In a servo motor's front flange a sealed ball bearing, 40 mm outside, must be kept from moving back under 147 N along the shaft; its outer ring stands 0.17 mm proud of the hub, 0.21 at most, and offers a flat from 34 to 39 mm across. The hub has four M3 threads on a 51 mm circle, in bosses that reach out to a radius of 29 mm, and the turned room round it is 64 mm across. The inner ring, 24.4 mm, and a 23 mm shaft collar turn inside, the winding begins 7 mm behind the bearing, and 20,000 pieces are needed a year.

A flat ring does the job, pierced and blanked in one stroke, then tumbled and zinc plated.

The 33 mm hole lets the ring cover the whole flat of the outer race, yet stays 4.3 mm clear of the turning inner ring. The outside is 61 mm, which leaves 3.3 mm of metal beyond the 3.4 mm screw holes and fits the 64 mm room.

The ring touches the bearing before it touches the hub, so tightening the screws dishes it. Pulled right down, it tilts 0.17 mm over about 10 mm, or 0.017 rad. At 1.9 mm thick this puts about 210,000 × 0.017 × 0.95 / 16.5 = 205 MPa into the inner edge, and a quarter more at 0.21 mm. S355 stays elastic there and keeps its grip; a mild steel of 235 MPa could yield. With 2.4 mm screw heads the whole takes 4.3 mm of the 7.

CAD program (CadQuery, mm):

```python
"""Bearing retainer."""

import cadquery as cq

CLEAR = {3: 3.4, 4: 4.5}
RETAINER_OD, RETAINER_ID, RETAINER_T, RETAINER_PCD = 61, 33, 1.9, 51

retainer = (
    cq.Workplane("XY")
    .circle(RETAINER_OD / 2)
    .circle(RETAINER_ID / 2)
    .extrude(RETAINER_T)
    .cut(
        cq.Workplane("XY")
        .polarArray(RETAINER_PCD / 2, 0, 360, 4)
        .circle(CLEAR[3] / 2)
        .extrude(RETAINER_T)
    )
)

result = retainer
```
